Eyeshadow is pressed into this small open cup, which then spends its life glued to the floor of a well 26.7 mm across at the top, 26.5 mm at the floor and 4.4 mm deep, with a 0.5 mm radius round the floor. To suit the trade's filling tools it must be 26 mm across and 3 mm high outside, hold at least 1 g of powder or glitter gel at about 1 g/cm³, and not flex enough in handling to crack the brittle cake. Each palette takes eighteen, which makes 3.6 million a year.

At 3.6 million a year a pressed sheet cup is the natural form. I choose aluminium 3003-H14, 0.3 mm thick, which is soft enough to draw and takes little room from the colour.

A flat floor this thin would bend and crack the cake. A ring is therefore embossed upward by 0.5 mm, between 8 and 19 mm diameter. Its sides slope over 1.5 mm, so the sheet is not stretched sharply. The ring also gives the cake something to key into.

The bottom corner has a 0.9 mm inside radius, three times the sheet's thickness, for drawing. Outside it is 1.2 mm, which clears the 0.5 mm radius in the well.

Filled to 0.1 mm below the rim, the cup holds about 1.2 cm³, or 1.2 g.

The pan is blanked from strip, drawn, embossed and trimmed, then tumbled to blunt the cut rim.

CAD program (CadQuery, mm):

```python
"""Pan."""

import cadquery as cq

PAN_D, PAN_H, PAN_T, PAN_R = 26, 3, 0.3, 1.2  # standard 26 mm pan
RING_IN, RING_OUT, RING_H, RING_SLOPE = 4, 9.5, 0.5, 1.5  # stiffens the floor

ring = [(RING_IN, 0), (RING_IN + RING_SLOPE, RING_H), (RING_OUT - RING_SLOPE, RING_H), (RING_OUT, 0)]
section = (
    cq.Sketch()
    .polygon([(0, 0), *ring, (PAN_D / 2, 0), (PAN_D / 2, PAN_H), (0, PAN_H), (0, 0)])
    .vertices(cq.selectors.BoxSelector((RING_IN / 2, -1, -1), (PAN_D, PAN_H / 2, 1)))
    .fillet(PAN_R)
)
pan = (
    cq.Workplane("XZ")
    .placeSketch(section)
    .revolve(360, (0, 0, 0), (0, 1, 0))
    .faces(">Z")
    .shell(-PAN_T)
)

result = pan
```
